We need the front end of a small quadcopter's body, with two headlamps. Measure from the hull's front edge (y 0, forward positive), the centreline (x 0) and the hull-to-canopy seam (z 0); mm.

At y 0 the hull is 72.4 wide at the seam and its underside lies at z −18.1. Its floor runs on as a tongue 30 wide to y 5.4, between z −18.1 and −16.3. Two hull bosses stand at (±16, −5), tops at z −10.5, cored for 1.7 screws. The canopy covers the top as far as y 15 over a width of 42, then slants back to the sides.

Each lamp shines through a window of 9.4 x 4.8, seated at (±28.3, 13.2, 3) and facing 20° outward and 30° up. Its board, 10 x 8 x 1, has its face at (±25.5, 4.5, −1.7).

A camera bracket swings below, so stay above z −19. There is no flight load, only knocks. 50,000 a year.

The windows face forward and up, so I draw the mould forward: the cavity then forms both slanted window sockets without side cores. ABS with 1.8 mm walls takes the knocks.

Two tabs, 1.6 mm thick, reach 8 mm back over the hull's bosses. Their screws go in from above and disappear under the canopy. The holes for them lie across the draw, so each needs a small slide in the mould. The lower edge is notched round the hull's tongue with a 0.15 mm gap, which lines the cap up as it slides on.

Behind each socket, a 4.6 x 2.2 mm opening lets the light through. Two ribs per side end at the lamp board's face, so the board has a flat seat although the skin around it is curved. Each corner of the nose also has a panel sunk by 0.5 mm.

The model, in CadQuery:

```python
"""Nose cap.

Here the nose points to -y, so the left side is +x. The hull's front edge lies at y -80 and the seam at z 72.
"""

import math
import cadquery as cq

WALL = 1.8
DRAFT = 1
SLOPE = math.tan(math.radians(DRAFT))
SEAM_GAP = 0.15  # between covers
SMALL = dict(d=1.7, length=5, head=3.2, high=1.4, pilot=1.3, clear=2.0, boss=4.0, well=4.0)  # thread-forming screw
FLOOR_Z = 55.7  # top of the hull's floor and its tongue
SEAM_Z = 72  # hull to canopy
NOSE, SHOULDER, WAIST, TAIL = (-80, 36.2), (-23, 40.6), (-6, 30), (84, 25.8)
BROW = (21, -95)  # front corner of the canopy
BACK_FRONT = [(-101, 79.8, 21.3, 73.4), (-80, 83.4, 22.8, 75.2), (-52, 85.6, 23.7, 75.6), (-23, 86.3, 24, 75)]
SKIRT_SLOPE = math.tan(math.radians(2))
FLOOR_TONGUE = (15, -85.4)  # half width, front end
NOSE_SCREW = (16, -75)
NOSE_TAB_Z, NOSE_TAB_T = 61.5, 1.6
NOSE_FRONT = [(52, -88), (77.5, -98), (84, -94.6)]  # (z, y)
CHIN_Z = 57.4
EYE_AT = (28.3, -93.2, 75)
EYE_TURN = 20
EYE_TILT = 30
EYE_BOARD = (25.5, -84.5, 70.3)  # face of its lamp board
CHEEK = dict(x=25, z=(60, 70.5), back=4.5, deep=0.5, r=2.5)  # the sunk panel round each corner of the nose


def spot(axis, u, v, w):
    """A point at (u, v) in the plane square to the axis, at w along it."""
    return cq.Vector(*{"z": (u, v, w), "y": (u, w, v), "x": (w, u, v)}[axis])


def both(half):
    """A whole outline, or a pattern, from its +x half."""
    return [*half, *((-p[0], *p[1:]) for p in reversed(half))]


def oblong(width, height, r=0, at=(0, 0)):
    return [(at[0] + i * width / 2, at[1] + j * height / 2, r) for i, j in ((1, -1), (1, 1), (-1, 1), (-1, -1))]


def span(u0, u1, v0, v1, r=0):
    return oblong(u1 - u0, v1 - v0, r, ((u0 + u1) / 2, (v0 + v1) / 2))


def between(rows, u, column=1):
    """The value at u on straight lines through the rows."""
    a, b = next(((a, b) for a, b in zip(rows, rows[1:]) if u <= b[0]), rows[-2:])
    return a[column] + (b[column] - a[column]) * (u - a[0]) / (b[0] - a[0])


def section(corners, w, axis="z", grow=0):
    """A closed wire at w along the axis, through corners (u, v) or (u, v, radius), moved outward by grow."""
    points = [cq.Vector(c[0], c[1], 0) for c in corners]
    hand = math.copysign(1, sum(a.cross(b).z for a, b in zip(points, points[1:] + points[:1])))
    edges, ends = [], []
    for k, (corner, p) in enumerate(zip(corners, points)):
        into, out = (p - points[k - 1]).normalized(), (points[(k + 1) % len(points)] - p).normalized()
        turn = math.atan2(into.cross(out).z, into.dot(out))
        p = p + (into + out).cross(cq.Vector(0, 0, hand)) * (grow / (1 + into.dot(out)))
        r = max(corner[2] + grow * math.copysign(1, turn * hand), 0.2) if len(corner) > 2 and corner[2] else 0
        lead = r * math.tan(abs(turn) / 2)
        middle = p + (out - into).normalized() * (r / math.cos(turn / 2) - r) if r else p
        ends.append([spot(axis, q.x, q.y, w) for q in (p - into * lead, middle, p + out * lead)])
    for (start, middle, end), (following, *_) in zip(ends, ends[1:] + ends[:1]):
        if (end - start).Length > 1e-5:
            edges.append(cq.Edge.makeThreePointArc(start, middle, end))
        if (following - end).Length > 1e-5:
            edges.append(cq.Edge.makeLine(end, following))
    return cq.Wire.assembleEdges(edges)


def lofted(sections, ruled=True):
    """A solid through sections."""
    return cq.Workplane(obj=cq.Solid.makeLoft(sections, ruled))


def prism(corners, start, end, axis="z", draft=DRAFT, grow=0):
    """An outline drawn from start to end along an axis. It has its size at start and narrows by the draft."""
    first, loss = section(corners, start, axis, grow), abs(end - start) * math.tan(math.radians(draft))
    if draft:
        return lofted([first, section(corners, end, axis, grow - loss)])
    return cq.Workplane(obj=cq.Solid.extrudeLinear(first, [], spot(axis, 0, 0, end - start)))


def block(x=(-200, 200), y=(-200, 200), z=(-200, 200)):
    """A box between two limits on each axis; one left out reaches past the whole body."""
    return cq.Workplane("XY").box(x[1] - x[0], y[1] - y[0], z[1] - z[0], centered=False).translate((x[0], y[0], z[0]))


def pair(part):
    """A feature of the left side, and its twin on the right."""
    return part.mirror("YZ", union=True)


def half_width(y):
    return between([NOSE, SHOULDER, WAIST, TAIL], y)


def crest(y):
    return between(BACK_FRONT, y)


def roof_corners(y, top, flat, eave):
    return [(half_width(y) - (eave - SEAM_Z) * SKIRT_SLOPE, eave, 1.8), (flat, top, 2.6)]


def canopy_plan(rear):
    """What belongs to the canopy, seen from above: its front edge is a blunt V."""
    return both([BROW, (NOSE[1] + 10, NOSE[0] + 10), (NOSE[1] + 10, rear)])


def nose(inset=0):
    """The nose with its leaning face and round corners."""
    rows = [*BACK_FRONT[:2], (-70, crest(-70) + 0.3, 23.2, 75.4)]
    lean = (SEAM_Z - FLOOR_Z + WALL) * SLOPE
    chin = [(-101, CHIN_Z + 1), (NOSE[0], FLOOR_Z - WALL)]
    skin = lofted([section(both([(half_width(r[0]) - lean, between(chin, r[0]), 2.2), (half_width(r[0]), SEAM_Z), *roof_corners(*r)]), r[0], "y", -inset)
                   for r in rows], ruled=False)
    front = lofted([section(both([(33, y, 10), (43, -66)]), z, grow=-inset * 1.1) for z, y in NOSE_FRONT])
    return skin.intersect(front)


def eye_place():
    """The seat of the left nose window: z looks out through it."""
    return (cq.Location(cq.Vector(*EYE_AT))
            * cq.Location(cq.Vector(0, 0, 0), cq.Vector(0, 0, 1), EYE_TURN)
            * cq.Location(cq.Vector(0, 0, 0), cq.Vector(1, 0, 0), 90 - EYE_TILT))


def eye_scoop(grow=0):
    """The notch in the nose's left corner, down to the window's slanted seat."""
    x, y, z = EYE_AT
    notch = prism(span(x - 4.6, x + 15, z - 2.2, z + 15, 1.8), y + 6, y - 12, "y", -DRAFT, grow)
    notch = notch.intersect(cq.Workplane(obj=block(z=(-grow, 30)).val().moved(eye_place())))
    return notch.cut(prism(canopy_plan(0), 60, 95, draft=0, grow=1.2 - grow))


def eye_opening():
    x, y, z = EYE_AT
    return prism(oblong(4.6, 2.2, 1, (x - 0.9, z)), y + 5, y - 4, "y", -DRAFT)


def cheek_panel():
    """The sunk panel on the nose's left corner; it opens forward."""
    (low, high), front = CHEEK["z"], NOSE_FRONT[1][1] - 2
    corners = [(front, low - 0.6), *((between(NOSE_FRONT, z) + CHEEK["back"], z, CHEEK["r"]) for z in (low, high)), (front, high + 0.4)]
    inboard = prism(span(CHEEK["x"], 45, low - 2, high + 2), NOSE[0], front, "y", -DRAFT)
    return prism(corners, CHEEK["x"] - 1, 45, "x", 0).intersect(inboard).cut(nose(CHEEK["deep"]))


def floor_tongue_plan():
    return both([(*FLOOR_TONGUE, 6), (FLOOR_TONGUE[0] + 0.6, NOSE[0] + 2)])


inside = pair(eye_scoop(1.4))
for x, z in both([(EYE_BOARD[0] + offset, EYE_BOARD[2] - 1.5) for offset in (-4, 4)]):  # ribs for the lamp boards
    inside = inside.union(prism(oblong(1.3, 4.4, 0, (x, z)), EYE_BOARD[1], -100, "y", -0.6))
inside = inside.intersect(nose(WALL / 2))

tab = prism(oblong(6.4, NOSE_TAB_T - 0.06, 0, (NOSE_SCREW[0], NOSE_TAB_Z + NOSE_TAB_T / 2)), NOSE_SCREW[1] + 3, -100, "y", -0.6)
tab = tab.intersect(nose(WALL / 2).union(block(y=(NOSE[0], 0))))

screw_holes = (
    cq.Workplane("XY", origin=(0, 0, NOSE_TAB_Z - 1))
    .pushPoints(both([NOSE_SCREW]))
    .circle(SMALL["clear"] / 2)
    .extrude(4)
)

cap = (
    nose()
    .cut(nose(WALL))
    .union(inside)
    .cut(block(y=(NOSE[0] - SEAM_GAP / 2, 0)))
    .union(pair(tab))  # screw tabs
    .cut(screw_holes)
    .cut(prism(canopy_plan(0), SEAM_Z, 95, draft=0, grow=SEAM_GAP / 2))
    .cut(prism(floor_tongue_plan(), 50, FLOOR_Z + 2.5, draft=0, grow=SEAM_GAP))
    .cut(pair(eye_scoop()))
    .cut(pair(eye_opening()))
    .cut(pair(cheek_panel()))
)

result = cap
```
